Each folding arm of a toy drone turns under a small round ear on the body. A coloured ring dresses that ear, and changes with the customer's colourway.

Datum: pivot axis, ground at z 0, arm toward +x; millimetres.

- Ear: 7.7 across, z 18.4 to 20, joined to the body by a neck toward −x, 4 wide, up to z 19.3, with a rounded root 0.5 wider on one side.
- Two pockets in the ear's underside, at ±y: 2.2 wide, from radius 3.35 outward, up to z 19.15.
- The recess in the body round the ear is 10.5 across.
- The arm and a moving spring wall end at z 18.3 below; don't touch them.
- Fitted by hand from above in one push, with no glue and no paint.
- Stays on in falls from 1.5 m.
- 800,000 a year.

Colour without paint means a separate moulding in coloured plastic, and a one-push fit means a snap. The ring is 10.4 mm across with an 8.2 mm bore and stands from z 18.4 to 20.4, just above the moving parts.

Two barbs, 2 mm wide, reach in to radius 3.55. They must pass the ear's radius of 3.85, so the ring springs oval by 0.6 mm on the diameter. With a wall of 1.1 mm and a mean radius of 4.65, the strain is 2.13 × 0.6 × 0.55 / 4.65² = 3.3%. That decides for polypropylene, which bears about 6%. The bore is 0.5 mm wider than the ear, and pads above the barbs centre the ring across the neck.

A tapered notch lets it sit astride the neck and its rounded root. It opens downward, and so do the barbs' lead-ins, so a plain two-part injection mould forms the ring.

The model, in CadQuery:

```python
"""Pivot ring."""

import math
import cadquery as cq

DRAFT = 18
PLAY = 0.1
EAR_Z, NECK_Z, EAR_TOP, RING_TOP = 18.4, 19.3, 20, 20.4
EAR_R = 3.85
NECK_W = 4
RING_R = 5.2
RING_BORE_R = 4.1  # leaves a wall thick enough to fill
RING_BARB_W, RING_BARB_R, RING_BARB_TOP = 2, 3.55, 18.95
LEAD_IN = 0.3


def turned(profile):
    """The solid of an (r, z) outline turned about the upright axis."""
    return cq.Workplane("XZ").polyline(profile).close().revolve(360, (0, 0, 0), (0, 1, 0))


def drafted(width, length, z_wide, z_narrow, at=(0, 0), draft=DRAFT):
    """A block that has its size at z_wide and narrows toward z_narrow."""
    less = abs(z_narrow - z_wide) * math.tan(math.radians(draft))
    return (
        cq.Workplane("XY", origin=(*at, z_wide))
        .rect(width, length)
        .workplane(offset=z_narrow - z_wide)
        .rect(width - 2 * less, length - 2 * less)
        .loft(ruled=True)
    )


def ring_notch():
    """By it the ring sits astride the ear's neck and its rounded root."""
    return drafted(RING_R, NECK_W + 2 * (LEAD_IN + PLAY), EAR_Z, NECK_Z, at=(-RING_R, 0))


def make_pivot_ring():
    """It springs oval over the ear, until its two barbs drop into the pockets underneath: a strain of 3.3%, where PP bears 6."""
    pad_r, back_r = EAR_R + PLAY / 2, RING_BORE_R + LEAD_IN
    barbs = turned([
        (EAR_R, EAR_Z), (back_r, EAR_Z), (back_r, EAR_TOP - LEAD_IN), (pad_r, EAR_TOP - LEAD_IN),
        (pad_r, RING_BARB_TOP), (RING_BARB_R, RING_BARB_TOP), (RING_BARB_R, EAR_Z + LEAD_IN),
    ]).intersect(
        cq.Workplane("XY").box(RING_BARB_W, 2 * RING_R, RING_TOP, centered=(True, True, False))
    )
    ring = (
        cq.Workplane("XY", origin=(0, 0, EAR_Z))
        .circle(RING_R)
        .circle(RING_BORE_R)
        .extrude(RING_TOP - EAR_Z)
        .faces(">Z")
        .edges(cq.selectors.RadiusNthSelector(-1))
        .fillet(LEAD_IN)
    )
    return ring.union(barbs).cut(ring_notch())


result = make_pivot_ring()
```
